This part is a complete open carrier for 25 silicon wafers, 200 x 0.725 mm, held upright on a bench or level when stood on end on a robot stage. From the stage plane the first slot is at 25.4 mm, pitch 6.35 mm, with facing slot bottoms 201 to 203.5 mm apart; stage blocks 4 mm high and 6 mm apart straddle the wafers' centre line, and a V-shaped bench ridge, 18 mm wide and 3.5 mm high, locates it at 101.6 mm. An inverted copy must align within 0.5 mm to take the whole batch, gripper jaws need edges 8 mm proud and up to 4 mm thick, and a gloved hand lifts 24 N, all inside a 260 x 255 x 250 mm box. It must drain, leak off static, touch only wafer rims and bear 120 °C and 60 °C water; 20,000 are needed yearly.

Seams would trap water and add error between stage plane and slots, so everything is one injection moulding. PEEK ESD drains static and bears the heat and hot water.

The slots are drawn through the open top. Tilting the draw 0.5° keeps the wafer-bearing flanks level; the facing flanks take 1°, so slots widen from 1.8 mm in the curve to 3.6 mm at the mouth. Flat seats at 40° hold each wafer 64.3 mm either side of the middle. Outer grooves open into the slots only below the wafers' axis, where a sliding rim never rubs.

A bar about 5.4 mm wide enters the stage blocks, 0.3 mm behind the rails that land on the stage. Notches 19 mm wide fit over the ridge with about 0.5 mm of play each way. Two pins and two holes, with 0.25 mm of play all round, let any carrier meet its copy. The handle sits above the wafers' centre, so a hanging carrier tips its opening upward. Its 3 mm bar sees about 10 MPa.

The part in build123d (millimetres):

```python
"""Body. The carrier: its right half, mirrored, then what is single or differs from side to side.

It stands upright on the bench, z = 0; the stage plane is y = 0, at the H end."""

from math import cos, radians, tan
from build123d import *

WIDTH, LENGTH, HEIGHT = 234, 203.2, 219
WALL, EDGE_R, ROOT_R, DRAFT = 3.2, 1, 1.5, 0.5
SLOPE = tan(radians(DRAFT))
WAFER, SLOTS, PITCH, FIRST_SLOT = 200, 25, 6.35, 25.4
AXIS_Z = 115.5  # the seated wafers' axis
R_TIP, R_OUT, SWEEP_R = 91.8, 105.5, 103
R_POCKET, POCKET_FLAT, FLOOR = 100.8, 1.8, 1.8
RIB_TIP, RIB_ROOT, RIB_BACK, HEAD_R = 3, PITCH - POCKET_FLAT, 3, 10
KNEE = 12  # degrees under the axis, from where a tooth thins on the side that bears no wafer
SEAT_ANGLE, SEAT_R, LIP_R = 40, 30, 2  # flat seat, tangent to the wafer, blended above and rounded off below
WASH_Z0, WASH_Z1 = 64, 92  # window in each pocket's curve, where the wafer stands clear of the bottom
RUN_OUT_R = 118  # the outer grooves curve wider than the wall and run out in a plain band
END_RIB_Y = FIRST_SLOT - PITCH / 2
POST_X, CHANNEL_Y, CHANNEL_R = 92.1, 20.3, 3
FLANGE, PAD_X, PAD_Y = 3.5, 105.5, 21.5
TAB_X, TAB_Y, TAB_Z, TAB = 115, 24.5, 198.5, 2.8
ROBOT_Z = 123.5
PIN_X, PIN_Y = 101.5, 9.6
PIN_D, PIN_H, COLLAR_D, COLLAR_H = 3.8, 6.5, 5.8, 1.8
PIN_PLAY = 0.25  # all round a pin in its hole
FOOT_IN, FOOT_OUT = 58.6, 62.2
LEG_IN = 58.4  # the rim of the arch in each end
NOTCH_W, NOTCH_H, NOTCH_R = 19, 3.8, 1.6
GATE_Y, DIMPLE_H, DRILL_D = 87, 2, 8  # a drill's point takes the gate's stub out of each sole
WEB_Y, WING_Y = 4.5, 13  # outer face at the axis' height: on the web and at the post
WEB_Z0, WEB_Z1, ARCH_R, WEB_R = 90, 139.5, 7, 3.5
RAIL_Z, WING_Z, RIM = 142, 199, 2
BAR_L, BAR_W, BAR_Y, BAR_R = 109, 5.5, 0.3, 2
END_Y, PANEL_Y, END_X = 197.5, 201.8, 54  # outer face at the axis' height: in the middle and at the post
END_Z1, PANEL_Z = 199.5, 209.5
END_Z0 = 23.5
HANDLE_Y, HANDLE_X, GRIP_X, GRIP_R = 228, 60.5, 43, 5
HANDLE_Z0, HANDLE_Z1, GRIP_Z0, HANDLE_FALL = 140, 177, 157, 4


def wall_x(x, z):
    """Where a face of the side wall, x from the wafers' axis, stands at height z."""
    return x / cos(radians(DRAFT)) + (z - AXIS_Z) * SLOPE


RISE = HEIGHT - AXIS_Z
NECK = RISE + R_POCKET * SLOPE - HEAD_R - 0.2  # a tooth's head ends just under the flange's face
KNEE_THINNING = SLOPE * R_POCKET * radians(KNEE)
HEAD_THINNING = KNEE_THINNING + 2 * SLOPE * NECK
TOP = HEIGHT - FLANGE / 2  # what stands under a flange ends inside it
LEAN = Location((0, 0, AXIS_Z), (0, DRAFT, 0))  # side wall and foot lean out by the draft
FOOT_FACE = Plane((wall_x(FOOT_IN, 0), 0, 0), z_dir=(1, 0, -SLOPE))
CREST_Z = HANDLE_Z1 - 1.5 * EDGE_R  # the closed end's draft turns here
RAIL_X, WING_X = wall_x(FOOT_IN, RAIL_Z), wall_x(POST_X, WING_Z)
WEB_X = RAIL_X - (RAIL_Z - WEB_Z1) * (WING_X - RAIL_X) / (WING_Z - RAIL_Z)  # where the wing's slope meets the web's top
DIMPLE_X, DRILL_POINT = wall_x(FOOT_IN, 0) + EDGE_R, DRILL_D / 2 / tan(radians(118 / 2))
FLANGE_UNDER = Plane((PAD_X, 0, HEIGHT - FLANGE), z_dir=(-2 * SLOPE, 0, 1))
HANDLE_TOP = Plane((0, END_Y - WALL, HANDLE_Z1), z_dir=(0, tan(radians(HANDLE_FALL)), 1))


def end_view(y):
    """Sketch plane across the carrier at y; a negative extrusion runs toward the closed end."""
    return Plane.XZ.offset(-y)


def trough(x, radius=None):
    """Right half of the end view inside a face of the side wall: upright at x, curving in below."""
    radius = radius or x
    with BuildSketch() as sketch:
        with Locations(Location((0, AXIS_Z), -DRAFT) * Pos(x - radius, 0)):
            Circle(radius)
            Rectangle(2 * radius, HEIGHT, align=(Align.CENTER, Align.MIN))
        Rectangle(WIDTH, HEIGHT, align=Align.MIN, mode=Mode.INTERSECT)
    return sketch.sketch


def inboard(x):
    """Right half of the end view inside an upright face at x."""
    with BuildSketch() as sketch:
        Polygon((0, 0), (wall_x(x, 0), 0), (wall_x(x, HEIGHT), HEIGHT), (0, HEIGHT), align=None)
    return sketch.sketch


def outer_profile():
    """Right half of the end view inside the outer faces of side wall and foot."""
    with BuildSketch() as sketch:
        add(trough(R_OUT, SWEEP_R) + inboard(FOOT_OUT))
        Rectangle(WIDTH, TOP, align=Align.MIN, mode=Mode.INTERSECT)
        fillet(sketch.vertices().group_by(Axis.Y)[1], 2 * EDGE_R)
    return sketch.sketch


def pocket_profile():
    """Right half of the end view inside a pocket: unbroken track, curve, seat, and the foot's inner face."""
    with BuildSketch() as sketch:
        add(trough(R_POCKET))
        with Locations(Location((0, AXIS_Z), SEAT_ANGLE) * Pos(0, -WAFER / 2)):
            Rectangle(WAFER, WALL, align=(Align.CENTER, Align.MAX), mode=Mode.SUBTRACT)
        add(inboard(FOOT_IN))
        fillet(sketch.vertices().group_by(Axis.Y)[2], SEAT_R)
        fillet(sketch.vertices().group_by(Axis.Y)[1], LIP_R)
    return sketch.sketch


def pocket_row():
    """The room between the posts; it ends behind the heads of the two end teeth."""
    front, back = END_RIB_Y + HEAD_THINNING / 2, LENGTH - END_RIB_Y + HEAD_THINNING / 2
    with BuildPart() as row:
        with BuildSketch(end_view(front)):
            add(pocket_profile())
        extrude(amount=-LENGTH)
        split(bisect_by=Plane((0, back, HEIGHT), z_dir=(0, -1, 2 * SLOPE)))
    return row.part


def beyond_end(way, y):
    """Right half of the plan beyond the H end (way -1) or the closed end (way 1), whose middle stands at y."""
    x, rise = (END_X, PANEL_Y - END_Y) if way > 0 else (FOOT_OUT - WALL / 2, WING_Y - WEB_Y)
    side, far = y + rise * (WIDTH - x) / (POST_X + WALL - x), y + way * LENGTH
    with BuildSketch() as sketch:
        Polygon((0, y), (x, y), (WIDTH, side), (WIDTH, far), (0, far), align=None)
    return sketch.sketch


def between_ends(inset):
    """Right half of the room between the end walls' outer faces, less inset; both lean out."""
    with BuildPart() as room:
        Box(WIDTH / 2, LENGTH + 2 * WALL, HEIGHT, align=Align.MIN)
        for way, y, lean in ((-1, WEB_Y, -SLOPE), (1, END_Y, 2 * SLOPE)):
            with BuildSketch(Plane.XY.offset(AXIS_Z)):
                add(beyond_end(way, y - way * inset))
            extrude(amount=HEIGHT, dir=(0, lean, 1), both=True, mode=Mode.SUBTRACT)
        # Above the handle the closed end's outer face stands upright
        with BuildSketch(Plane.XY.offset(CREST_Z)):
            add(beyond_end(1, END_Y + (CREST_Z - AXIS_Z) * 2 * SLOPE))
        extrude(amount=HEIGHT, mode=Mode.SUBTRACT)
    return room.part


def end_wall(y, top, corner_x, post_z):
    """Right half of an end wall: a plate whose rounded top edge rises from corner_x to the post."""
    with BuildPart() as wall:
        with BuildSketch(end_view(y)) as outline:
            add(outer_profile() & inboard(POST_X + WALL))
            Polygon((0, top), (corner_x, top), (wall_x(POST_X, post_z), post_z), (WIDTH, post_z), (WIDTH, HEIGHT), (0, HEIGHT),
                    align=None, mode=Mode.SUBTRACT)
            fillet(outline.vertices().sort_by_distance((corner_x, top))[0], WEB_R)
        extrude(amount=PAD_Y, both=True)
        add(between_ends(0), mode=Mode.INTERSECT)
        add(between_ends(WALL), mode=Mode.SUBTRACT)
        rim = wall.edges().filter_by_position(Axis.Z, top - 0.1, post_z - 0.1)
        fillet(rim.filter_by(lambda e: abs((e % 0.5).X) > 0.3), EDGE_R)
    return wall.part


def arch(top, lean):
    """Right half of an opening between the feet, whose side leans out, or in where lean is negative."""
    x = wall_x(LEG_IN, 0)
    with BuildSketch() as sketch:
        Polygon((-WALL, -WALL), (x - WALL * lean, -WALL), (x + top * lean, top), (-WALL, top), align=None)
        fillet(sketch.vertices().sort_by_distance((x, top))[0], ARCH_R)
    return sketch.sketch


def h_end():
    """Web, wing and datum face: the foot's front edge runs up as a rail, along the wing's top and up the post."""
    flare = (-2 * SLOPE, 1, -2 * SLOPE)
    with BuildPart() as wing:
        add(end_wall(0, WEB_Z1, WEB_X, WING_Z))
        fillet(wing.edges().sort_by_distance((POST_X, 0, WEB_Z0 / 2))[0], EDGE_R)
    with BuildPart() as end:
        with BuildSketch(end_view(0)):
            outer = (FOOT_OUT, 0), (FOOT_OUT, RAIL_Z), (POST_X + WALL, WING_Z - RIM), (POST_X + WALL, TOP), (POST_X, TOP)
            Polygon((0, 0), *[(wall_x(x, z), z) for x, z in outer], (WING_X, WING_Z), (WEB_X, WEB_Z1), align=None)
        extrude(amount=-PAD_Y)
        add(between_ends(WALL / 2), mode=Mode.SUBTRACT)
        extrude(end_view(0) * arch(HEIGHT, SLOPE), PAD_Y, dir=flare, mode=Mode.SUBTRACT)
        add(wing.part)
        extrude(end_view(0) * arch(WEB_Z0, SLOPE), PAD_Y, dir=flare, mode=Mode.SUBTRACT)
        datum, sole = end.faces().sort_by(Axis.Y)[0], end.faces().sort_by(Axis.Z)[0]
        fillet(datum.edges().sort_by(Axis.Z)[:-1] + sole.edges().sort_by(Axis.Y)[1:3], EDGE_R)
        fillet(end.edges().sort_by_distance((FOOT_IN / 2, 0, WEB_Z0))[0], EDGE_R)
    return end.part


def closed_end():
    """A flat centre with an angled panel, on a low arch."""
    with BuildPart() as end:
        add(end_wall(LENGTH, END_Z1, END_X + WALL / 2, PANEL_Z))
        extrude(end_view(LENGTH) * arch(END_Z0, -SLOPE), PAD_Y, mode=Mode.SUBTRACT)
        outside = end.faces().filter_by(lambda f: f.normal_at().Y > 0.9).edges().filter_by_position(Axis.Z, 0.1, WEB_Z0)
        fillet(outside + end.faces().sort_by(Axis.Z)[0].edges().sort_by(Axis.Y)[1:], EDGE_R)
    return end.part


def side_wall():
    """The right side wall with its foot and both corner posts."""
    with BuildPart() as wall:
        with BuildSketch(end_view(0)):
            add(outer_profile())
            add(pocket_profile() & inboard(POST_X), mode=Mode.SUBTRACT)
        extrude(amount=-LENGTH)
        fillet(wall.edges().group_by(Axis.Z)[0].filter_by(Axis.Y), EDGE_R)
        add(pocket_row(), mode=Mode.SUBTRACT)
        add(between_ends(WALL / 2), mode=Mode.INTERSECT)
    return wall.part


def channels():
    """The hollow of both right posts, open to the outside."""
    x, back = POST_X + WALL, CHANNEL_Y + 2 * SLOPE * (WIDTH - POST_X)
    with BuildPart() as cut:
        with BuildSketch(Plane(LEAN)) as plan:
            Polygon((x, -WALL), (WIDTH, -WALL), (WIDTH, back), (x, CHANNEL_Y), align=None)
            fillet(plan.vertices().sort_by_distance((x, CHANNEL_Y))[0], CHANNEL_R)
        extrude(amount=HEIGHT, both=True)
        mirror(about=Plane.XZ.offset(-LENGTH / 2))
    return cut.part


def wedge(x0, width0, x1, width1):
    """Corners of a trapezoid that lies along x."""
    return (x0, -width0 / 2), (x1, -width1 / 2), (x1, width1 / 2), (x0, width0 / 2)


def groove():
    """An outer groove behind a pocket, with the wash window that opens into the pocket's curve."""
    flare = (RIB_ROOT - RIB_BACK) / (R_OUT - R_POCKET)
    with BuildSketch() as section:
        Polygon(*wedge(R_POCKET - 1, POCKET_FLAT - flare, R_OUT + 1, PITCH - RIB_BACK + flare), align=None)
    with BuildPart() as run:
        revolve(section.face(), Axis.Y, 45)
        extrude(section.face(), RISE + WALL)
    with BuildPart() as cut:
        add(run.part.moved(LEAN))
        with BuildSketch(end_view(0)):
            add(trough(R_POCKET + FLOOR, RUN_OUT_R))
            Polygon((0, WASH_Z0 + WALL), (WIDTH / 2, WASH_Z0), (WIDTH / 2, WASH_Z1), (0, WASH_Z1 - WALL), align=None, mode=Mode.SUBTRACT)
        extrude(amount=PITCH, both=True, mode=Mode.SUBTRACT)
    return cut.part


def tooth_section(thinning, sunk=FLOOR / 3):
    """A round-nosed wedge, sunk into the wall. The flank toward +y is the shelf, and keeps its place."""
    root = RIB_ROOT + sunk * (RIB_ROOT - RIB_TIP) / (R_POCKET - R_TIP)
    with BuildSketch() as section:
        with Locations((0, thinning / 2)):
            Polygon(*wedge(R_TIP, RIB_TIP - thinning, R_POCKET + sunk, root - thinning), align=None)
        fillet(section.vertices().group_by(Axis.X)[0], 0.4 * (RIB_TIP - thinning))
    return section.face()


def tooth():
    """A tooth with a rounded head, which follows the wall down to a rounded end at the foot."""
    knee = [Rot(0, KNEE * (1 - f), 0) * tooth_section(KNEE_THINNING * f * f) for f in (0, 0.5, 1)]
    neck, head = Location((0, 0, NECK), (-DRAFT, 0, 0)), tooth_section(HEAD_THINNING)
    with BuildPart() as part:
        revolve(LEAN * Rot(0, KNEE, 0) * tooth_section(0, sunk=0), Axis((0, 0, AXIS_Z), (0, 1, 0)), 60)
        split(bisect_by=FOOT_FACE.offset(0.3))
        end = part.faces().sort_by(Axis.X)[0]
        fillet(end.edges().sort_by(Axis.Z)[1:], EDGE_R)
        loft([LEAN * section for section in knee])
        loft([LEAN * knee[-1], LEAN * neck * head], ruled=True)
        revolve(LEAN * neck * head, Axis((R_TIP + HEAD_R, 0, 0), (0, 1, 0)).located(LEAN * neck), 90)
    return part.part


def grip_tab():
    """A short plate under the flange, on a pad that closes the top of the first groove."""
    with BuildPart() as tab:
        with BuildSketch(Plane.XY.offset(TAB_Z)) as plan:
            with Locations((0, TAB_Y)):
                Polygon(*wedge(R_OUT, TAB, TAB_X, TAB - 0.4), align=None)
            fillet(plan.vertices().group_by(Axis.X)[-1], EDGE_R)
        extrude(amount=TOP - TAB_Z)
        with BuildSketch(end_view(END_RIB_Y)):
            low, x = TAB_Z - WALL, R_POCKET + FLOOR / 2
            Polygon(*[(wall_x(x, z), z) for x, z in ((x, low), (R_OUT, low + 0.2), (R_OUT, TOP), (x, TOP))], align=None)
        extrude(amount=-PITCH)
    return tab.part


def flange():
    """The right top flange, with a pad over each post."""
    front = [(wall_x(POST_X, HEIGHT), 0), (PAD_X, 0), (WIDTH / 2, PAD_Y)]
    with BuildPart() as plate:
        with BuildSketch(Plane.XY.offset(HEIGHT)):
            Polygon(*front, *[(x, LENGTH - y) for x, y in front[::-1]], align=None)
        extrude(amount=FLANGE + 1, dir=(-SLOPE, 0, -1))
        split(bisect_by=FLANGE_UNDER)
        add(pocket_row(), mode=Mode.SUBTRACT)
        levels = plate.faces().sort_by(Axis.Z)
        fillet(levels[-1].edges() + levels[0].edges().filter_by(lambda e: e.center().X > PAD_X), EDGE_R)
    return plate.part


def handle():
    """A grip bar on three webs, open from top to bottom."""
    y, depth = END_Y - 2 * WALL, HANDLE_Z1 - HANDLE_Z0
    x = HANDLE_X + (HANDLE_X - GRIP_X) * (END_Y - y) / (HANDLE_Y - END_Y)
    with BuildSketch() as outline:
        Polygon((-x, y), (x, y), (GRIP_X, HANDLE_Y), (-GRIP_X, HANDLE_Y), align=None)
        fillet(outline.vertices().group_by(Axis.Y)[-1], GRIP_R)
    with BuildPart() as grip:
        with BuildSketch(Plane.XY.offset(HANDLE_Z1)):
            add(outline.sketch)
        extrude(amount=-depth, taper=2 * DRAFT)
        with BuildSketch(Plane.XY.offset(HANDLE_Z0)):
            offset(outline.sketch, -WALL)
            Rectangle(WALL - 0.6, 2 * HANDLE_Y, mode=Mode.SUBTRACT)
        extrude(amount=depth + 1, taper=DRAFT, mode=Mode.SUBTRACT)
        with BuildSketch(Plane.YZ):
            Polygon((END_Y - WALL / 4, HANDLE_Z0), (HANDLE_Y + 1, GRIP_Z0),
                    (HANDLE_Y + 1, HEIGHT), (END_Y - WALL / 4, HEIGHT), align=None)
        extrude(amount=WIDTH, both=True, mode=Mode.INTERSECT)
        split(bisect_by=HANDLE_TOP, keep=Keep.BOTTOM)
        rims = grip.faces().filter_by(lambda f: abs(f.normal_at().Z) > 0.5)
        fillet(rims.edges().filter_by(lambda e: e.center().Y > END_Y), EDGE_R)
    # The webs' roots blend into a plate that lies just inside the end wall
    with BuildPart() as rooted:
        with Locations((0, END_Y, HANDLE_Z0 + depth / 2)):
            Box(2 * POST_X, PAD_Y, depth + 4 * ROOT_R)
        add(between_ends(0.1) - between_ends(WALL - 0.1), mode=Mode.INTERSECT)
        mirror(about=Plane.YZ)
        add(grip.part)
        fillet(rooted.edges(Select.NEW), ROOT_R)
    return rooted.part


def index_bar():
    """The bar across the web, which locates the carrier on a tool's stage."""
    root = WEB_Y + WALL / 2
    with BuildPart() as bar:
        with BuildSketch(end_view(root)):
            with Locations((0, AXIS_Z)):
                RectangleRounded(BAR_L, BAR_W, BAR_R + 0.4)
        extrude(amount=root - BAR_Y, taper=4 * DRAFT)
        fillet(bar.edges().group_by(Axis.Y)[0], BAR_R)
    return bar.part


def pin(play=0):
    """A round-nosed transfer pin on a conical collar; with play, and upside down, the hole that guides both."""
    r = PIN_D / 2 + play
    with BuildPart() as part:
        with BuildSketch(Plane.XZ) as half:
            Polygon((0, 0), (COLLAR_D / 2 + play, 0), (r, COLLAR_H), (r - 0.1, PIN_H), (0, PIN_H), align=None)
            fillet(half.vertices().sort_by_distance((PIN_D, PIN_H))[0], 0.4 * PIN_D)
        revolve(axis=Axis.Z)
    return part.part


drilled = True

with BuildPart() as body:
    # Side wall: grooves outside, teeth inside, hollow posts
    add(side_wall())
    with Locations(*[(0, FIRST_SLOT + k * PITCH) for k in range(SLOTS)]):
        add(groove(), mode=Mode.SUBTRACT)
    with Locations(*[(0, END_RIB_Y + k * PITCH) for k in range(SLOTS + 1)]):
        add(tooth())
    add(channels(), mode=Mode.SUBTRACT)
    # Ends
    add(h_end())
    add(closed_end())
    # Centre notch and gate dimple
    with BuildSketch(Plane.YZ):
        with Locations((LENGTH / 2, 0)):
            Polygon((-NOTCH_W / 2, 0), (NOTCH_W / 2, 0), (0, NOTCH_H), align=None)
        with Locations((LENGTH / 2, NOTCH_H - NOTCH_R / 2)):
            Circle(NOTCH_R)
    extrude(amount=WIDTH, mode=Mode.SUBTRACT)
    if drilled:
        with Locations((DIMPLE_X, GATE_Y, DIMPLE_H - DRILL_POINT / 2)):
            Cone(DRILL_D / 2, 0, DRILL_POINT, mode=Mode.SUBTRACT)
    # Robot flange
    with BuildSketch(Plane.XY.offset(TOP)) as strip:
        with Locations((0, LENGTH)):
            Polygon((wall_x(POST_X, TOP), -WALL), (PAD_X, 0.3 - WALL), (PAD_X, 0), (wall_x(POST_X, TOP), 0), align=None)
        fillet(strip.vertices().group_by(Axis.X)[-1], EDGE_R)
    extrude(amount=TOP - ROBOT_Z, dir=(-SLOPE, 0, -1))
    # Top flange and grip tab
    add(flange())
    add(grip_tab())
    mirror(about=Plane.YZ)
    # Handle on the closed end, bar on the H end
    add(handle())
    add(index_bar())
    # Pins on the left flange, holes in the right
    with Locations(*[(-PIN_X, y, HEIGHT) for y in (PIN_Y, LENGTH - PIN_Y)]):
        add(pin())
    with Locations(*[(PIN_X, y, HEIGHT) for y in (PIN_Y, LENGTH - PIN_Y)]):
        add(pin(PIN_PLAY), rotation=(180, 0, 0), mode=Mode.SUBTRACT)

result = body.part
```
